We need the housing of a two-pole DC motor: it carries the magnetic flux between the poles and joins the two ends of the motor. 500 a year. Datum: its front end.

- Front: a 51.95 mm spigot enters 7 mm.
- Rear: the next housing has a 58 mm bore, 6 deep, and its shoulder bears on this part's end, 80 mm from the datum.
- Two poles, opposite each other, from 21 to 61 mm; backs of 26 mm radius. Each is held by two M4 countersunk screws at 29 and 53 mm.
- Flux 0.6 mWb per pole, half going each way round.
- A 2 mm dowel stands 3.5 mm into each end, at 27.3 mm radius, 90° from the poles. The two dowels are in line.
- Four mounting bolts, 35 mm from the axis and at 45° to the poles, need room for 12.7 mm washers over the first 15 mm.
- Stay within the 63.5 mm square flange in front.

Flux decides the material and the wall: mild steel S235 tube, bored and turned in one chucking so that the poles and both fits share an axis.

The bore is 52 mm and the outside 60 mm. Half the flux through a 4 mm wall, over its 53.5 mm of full thickness, is 1.4 T. At that diameter the washers would foul, so the first 20 mm is turned to 56.5 mm, which clears them by 0.4 mm. This thin part ends 1 mm before the poles, where the flux is highest.

The rear register is 57.95 mm across and 6.5 mm long. Being longer than the 6 mm bore, it lets the end face seat before the step does.

An open notch, 2.2 mm wide and 4.8 mm long, takes the dowel at each end. The pole screws are sunk 0.4 mm below the surface. The outside is painted, with the fits masked.

CAD program (CadQuery, mm):

```python
"""Field case."""

import cadquery as cq

EDGE = 0.3
PLATE_T = 5
NOTCH_W = 2.2
NOTCH_L = 4.8
LEAD_IN = 0.5
SLIP = 0.05
SHEET_T = 0.5
SHEETS = 80
CORE_Y = 26
CASE_OD, CASE_ID, CASE_L = 60, 52, 80
WAIST_D, WAIST_L = 56.5, 20  # room for the mounting bolts and their washers
POLE_SCREW_D = 4
POLE_SCREW_PITCH = 24
POLE_SCREW_R = 29.6
POLE_TURNS = (0, 180)
POLE_HEAD_D = 2.24 * POLE_SCREW_D
POLE_HOLE_D = 4.5
REGISTER_D = 58
REGISTER_H = 6
CORE_L = SHEETS * SHEET_T
CORE_MID = CORE_Y + CORE_L / 2
POLE_SCREW_ZS = (-POLE_SCREW_PITCH / 2, POLE_SCREW_PITCH / 2)

upper = cq.Workplane("XY", origin=(0, 0, WAIST_L))
register = upper.circle((REGISTER_D - SLIP) / 2).extrude(CASE_L - WAIST_L)
barrel = upper.circle(CASE_OD / 2).extrude(CASE_L - WAIST_L - REGISTER_H - LEAD_IN)

case = (
    cq.Workplane("XY")
    .circle(WAIST_D / 2)
    .extrude(CASE_L)
    .union(register)
    .union(barrel)
    .faces(">Z")
    .workplane()
    .hole(CASE_ID)
)
case = case.faces("<Z or >Z").edges().chamfer(EDGE)

for turn in POLE_TURNS:
    seat = (
        cq.Workplane("YZ", origin=(0, 0, CORE_MID - PLATE_T))
        .transformed(rotate=(0, turn, 0))
        .workplane(offset=POLE_SCREW_R + 1)
    )
    case = (
        case.copyWorkplane(seat)
        .pushPoints([(0, z) for z in POLE_SCREW_ZS])
        .cskHole(POLE_HOLE_D, POLE_HEAD_D + 2, 90, depth=6 + 1)
    )

notches = (
    cq.Workplane("ZX")
    .pushPoints([(0, 0), (CASE_L, 0)])
    .slot2D(2 * NOTCH_L, NOTCH_W)
    .extrude(CASE_OD)
)

result = case.cut(notches)
```
